A plastic tank lid, 460 wide, 8 thick and 3 kg, swings through 90° on a shaft driven from one end by an air actuator of 24 N m. With the lid's middle on the hinge axis as datum, plain bearings of 16 bore stand at 245 to 275 mm on both sides, and the actuator's 11 mm square socket begins at 275 on one side and is 14 deep. The lid's top face lies 10 below the axis, and its two M10 x 25 plastic screws come up through it at ±130. Fumes of hydrofluoric acid and alcohol reach the shaft all the time, and 24 are needed a year.

The lid wants a flat seat and the bearings want round journals, so the shaft starts as 20 mm square bar. Half of 20 puts its underside exactly on the lid.

The actuator's end decides the material. Its square is 10.95, for an easy fit in 11, and 24 N m gives 24,000/(0.208 × 10.95³) = 88 MPa of shear. Plastic can't carry that; 316L can. A fluoropolymer coat keeps the acid off it.

The journals measure 15.9 over their coat, which leaves 0.1 in the bearings. The square's 10.95 is over the coat too: on steel of that size, a coat of only 0.025 would take all the play in the socket. For such a coat the steel is turned to 15.85 and its square milled to 10.9, which raises the shear to 89 MPa. The square body ends at ±244.7, so its shoulders locate the lid with 0.3 of play at each side. The drive's square projects 12 beyond the bearing, short of the socket's bottom. Two M10 threads go right through the bar at ±130, where each screw finds 17 mm of hold.

The part in build123d (millimetres):

```python
"""Lid shaft."""

import math
from typing import NamedTuple
from build123d import *

PY = (0, 1, 0)
UP = (0, 0, 1)
DOWN = (0, 0, -1)
CUT = Mode.SUBTRACT
STANDING = (Align.CENTER, Align.CENTER, Align.MIN)
THREAD_PITCH = {3: 0.5, 4: 0.7, 5: 0.8, 6: 1, 8: 1.25, 10: 1.5, 12: 1.75, 16: 2}


class Bolts(NamedTuple):
    """A set of like screws: the way their heads face, and the points under their heads."""
    kind: str
    d: float
    length: float
    out: tuple
    seats: list


def span(middle, size):
    return middle - size / 2, middle + size / 2


LID_T = 8
LID_BAR = 20
LID_JOURNAL = 16
LID_BLOCK_Y = (245, 275)
LID_SHOULDER = LID_BLOCK_Y[0] - 0.3
LID_SQUARE = 10.95
LID_SCREWS = Bolts("PVDF", 10, 25, DOWN, [(0, y, -LID_BAR / 2 - LID_T) for y in span(0, 260)])


def facing(origin, way, across=None):
    """A place whose z points along way, and whose x points along across."""
    return Location(Plane(origin=origin, x_dir=across, z_dir=way))


def back(way):
    return tuple(-v for v in way)


def block(x, y, z, mode=Mode.ADD):
    with Locations((min(x), min(y), min(z))):
        Box(abs(x[1] - x[0]), abs(y[1] - y[0]), abs(z[1] - z[0]), align=Align.MIN, mode=mode)


def rod(d, length, way=UP, *starts, mode=Mode.ADD):
    with Locations(*[facing(start, way) for start in starts or [(0, 0, 0)]]):
        Cylinder(d / 2, length, align=STANDING, mode=mode)


def bore(d, length, way=UP, *starts):
    rod(d, length, way, *starts, mode=CUT)


def tapped(*sets):
    """Threads at the major diameter, or pilot holes for tapping screws."""
    for bolts in sets:
        bore(2.3 if bolts.kind == "Tapping" else bolts.d, bolts.length + math.ceil(3.5 * THREAD_PITCH.get(bolts.d, 0.5)), back(bolts.out), *bolts.seats)


with BuildPart() as shaft:
    block(span(0, LID_BAR), span(0, 2 * LID_SHOULDER), span(0, LID_BAR))
    rod(LID_JOURNAL - 0.1, 2 * LID_BLOCK_Y[1] - 1, PY, (0, 0.5 - LID_BLOCK_Y[1], 0))
    chamfer(shaft.edges().sort_by(Axis.Y)[0], 1)
    block(span(0, LID_SQUARE), (0, LID_BLOCK_Y[1] + 12), span(0, LID_SQUARE))
    tapped(LID_SCREWS._replace(length=LID_T + LID_BAR))

result = shaft.part
```
